Inside the root of a drone's propeller blade sits this part, fully enclosed by the blade's outer layer except at the pivot; it exists so that no layer of the blade is too thick to make soundly. It grips a bronze bush, 16 mm across and 14 mm high, with a 14.5 mm waist 2 mm high at mid-height and a 10.05 mm bore. Measured from the pivot, the finished blade has an eye of 25 mm radius and 14 mm thickness. Its chord, pitch and thickness are 97 mm, 21° and 10.5 mm at 120 mm out; 81 mm, 11.5° and 8.5 mm at 350 mm; and 52 mm, 7° and 4 mm at 600 mm. The tip is at 677.5 mm. At 2,500 rpm the whole blade pulls on the bush with 8 kN, in damp heat. The blade turns anticlockwise seen from above, and 480 are needed a year.

Moulded in one go, a 14 mm thick root would hold voids just where 8 kN passes. The blade is therefore moulded in two shots of the same glass-filled nylon, PA6-GF30, and this is the first. The second shot fuses with it.

Round the bush the core is a 5.4 mm thick eye of 21 mm radius. That leaves 4.3 mm for the outer layer above and below, and 4 mm round the rim. The nylon flows into the bush's waist, which keys the two together.

Outward, the core follows the blade's twist and camber at 36% of its thickness, so the three layers are nearly equal. It starts 4 mm behind the leading edge and ends at about 71.5% of the chord, because the blade is thin behind that. Near the root, where the trailing edge is blunt, it reaches further back. It stops 537 mm from the pivot, where the blade is down to 5.4 mm.

The bush alone can't keep the core in the middle of the second mould: the nylon streaming in can push it against the mould's wall and leave no outer layer on that side, where there should be 2.7 mm at 350 mm out. Studs on the core would show in the blade's surface, and the core must be fully enclosed. So the outer layer's designer is asked for pins in the second mould, 4 mm across, that hold the core from both faces, in facing pairs every 40 mm, with one row near its front edge and one near its rear edge. 
These pairs don't stop the core from swinging round the bush, and half a degree would use up the 4 mm of outer layer in front of it. A slot through the core, 500 mm from the pivot, therefore takes one more 4 mm pin, asked for with the others. The slot is 4.2 mm wide, and 8 mm long because the core's shrinkage varies.

All the pins must draw back when the nylon has surrounded the core but not yet set, so that it fills the slot and the holes they leave. The first blades must be sawn up to see that it does, and that the core lies in the middle.

The part in FreeCAD (millimetres):

```python
"""Upper blade core. Moulded round the bush. In one shot the blade's thick root would hold voids, so it is moulded in two of the same nylon"""

import math
import FreeCAD as App
import Part
from FreeCAD import Vector

PROP_R = 727.5
PIVOT_R = 50
BLADE_EYE_R = 25
BLADE_EYE_T = 14
BLADE_EYE_END = 25
GATE_LAND = 0.2  # where the gate is cut off
CORE_SHARE = 0.36
CORE_SKIN = 4
CORE_CHORD = 0.68
CORE_STATIONS = 23
CORE_SLOT = (500, 8, 4.2)  # from the pivot, length and width: a pin of the second mould stands in it, so that the core can't swing round the bush
BLADE_BUSH_D = 16
BUSH_WAIST_D = 14.5
BUSH_WAIST_W = 2
CAMBER = 0.04
BLADE_ROWS = [(22, 24.4, 48.8, 0, 13.6, 0, 13.2), (50, 25, 52, 8, 12, 1.5, 7), (85, 29, 75, 18, 11, 8, 2), (120, 34, 97, 21, 10.5, 12, 0.9),
              (200, 35, 90, 17, 10, 10, 0.9), (350, 32, 81, 11.5, 8.5, 5, 0.9), (480, 25, 70, 9, 6.5, 0, 0.9), (600, 11, 52, 7, 4, -5, 0.9),
              (PROP_R - PIVOT_R, -5, 30, 6, 2.2, -9, 0.9)]


def polar(r, angle):
    return r * math.cos(math.radians(angle)), r * math.sin(math.radians(angle))


def eased(rows, x):
    """A row between the given ones, on curves that never overshoot them."""
    k = max(i for i, row in enumerate(rows[:-1]) if row[0] <= x)
    rate = lambda i, j: (rows[i + 1][j] - rows[i][j]) / (rows[i + 1][0] - rows[i][0])

    def slope(i, j):
        p, q = rate(max(i - 1, 0), j), rate(min(i, len(rows) - 2), j)
        return 2 * p * q / (p + q) if p * q > 0 else 0

    h = rows[k + 1][0] - rows[k][0]
    t = (x - rows[k][0]) / h
    return [(1 + 2 * t) * (1 - t) ** 2 * rows[k][j] + t * (1 - t) ** 2 * h * slope(k,
        j) + t * t * (3 - 2 * t) * rows[k + 1][j] + t * t * (t - 1) * h * slope(k + 1, j) for j in range(len(rows[0]))]


BLADE_STATIONS = [eased(BLADE_ROWS, BLADE_ROWS[0][0] + (BLADE_ROWS[-1][0] - BLADE_ROWS[0][0]) * k / 28) for k in range(29)]


def foil_point(row, u, side):
    """The point at the fraction u of the chord: on the back (1), the face (-1) or the camber line (0)."""
    x, lead, chord, angle, thick, z, edge = row
    half = 1.54 * (thick - edge) * math.sqrt(u * (1 - u) ** 3) + edge / 2  # thickest at the quarter chord
    camber = 4 * CAMBER * chord * u * (1 - u) * min(angle / BLADE_ROWS[-1][3], 1)
    across, drop = polar(u * chord, angle)
    return Vector(x, lead - across, z - drop + camber + side * half)


def make_blade_bush():
    """Moulded into the blade's eye, which keys into its waist."""
    end = (BLADE_EYE_T - BUSH_WAIST_W) / 2
    lower = Part.makeCylinder(BLADE_BUSH_D / 2, end, Vector(0, 0, -BLADE_EYE_T / 2))
    waist = Part.makeCylinder(BUSH_WAIST_D / 2, BUSH_WAIST_W, Vector(0, 0, -BUSH_WAIST_W / 2))
    upper = Part.makeCylinder(BLADE_BUSH_D / 2, end, Vector(0, 0, BUSH_WAIST_W / 2))
    return lower.multiFuse([waist, upper])


def core_foil(row):
    """Toward the root, where the trailing edge is blunt, it reaches further back."""
    nose, blunt = CORE_SKIN / row[2], min(1, row[6] / BLADE_ROWS[1][6])
    tail = CORE_CHORD + (1 - nose - CORE_CHORD) * blunt
    back, face = ([foil_point(row, nose + (tail - nose) * k / 3, side * CORE_SHARE) for k in range(4)] for side in (1, -1))
    return Part.makePolygon(back + face[::-1] + back[:1])


def blade_eye(r, thick):
    h = thick / 2
    top_r = r - h * math.tan(math.radians(2))  # draft
    half = [Vector(0, 0, -h), Vector(0, top_r, -h), Vector(0, r, 0), Vector(0, top_r, h), Vector(0, 0, h)]
    full = [Vector(0, top_r, -h), Vector(0, r, 0), Vector(0, top_r, h),
            Vector(0, -top_r, h), Vector(0, -r, 0), Vector(0, -top_r, -h)]
    nose = Part.Face(Part.makePolygon(half + half[:1])).revolve(Vector(0, 0, 0), Vector(0, 0, 1), 180)
    root = Part.Face(Part.makePolygon(full + full[:1])).extrude(Vector(BLADE_EYE_END, 0, 0))
    eye = nose.fuse(root).removeSplitter()
    gate = Part.makeBox(10, 4 * r, 4 * thick, Vector(GATE_LAND - r - 10, -2 * r, -2 * thick))
    return eye.cut(gate)


def slot(x, length, width):
    r = width / 2
    a = length / 2 - r
    z = -BLADE_EYE_T
    p1, p2 = Vector(x - a, -r, z), Vector(x + a, -r, z)
    p3, p4 = Vector(x + a, r, z), Vector(x - a, r, z)
    outline = Part.Wire([
        Part.LineSegment(p1, p2).toShape(),
        Part.Arc(p2, Vector(x + a + r, 0, z), p3).toShape(),
        Part.LineSegment(p3, p4).toShape(),
        Part.Arc(p4, Vector(x - a - r, 0, z), p1).toShape(),
    ])
    return Part.Face(outline).extrude(Vector(0, 0, 2 * BLADE_EYE_T))


def core_body():
    eye = blade_eye(BLADE_EYE_R - CORE_SKIN, CORE_SHARE * BLADE_EYE_T + 0.4)
    blade = Part.makeLoft([core_foil(row) for row in BLADE_STATIONS[:CORE_STATIONS]], True, True)
    return eye.fuse(blade).removeSplitter().cut(slot(*CORE_SLOT))


core = core_body().cut(make_blade_bush())

result = core
Part.show(result)
```
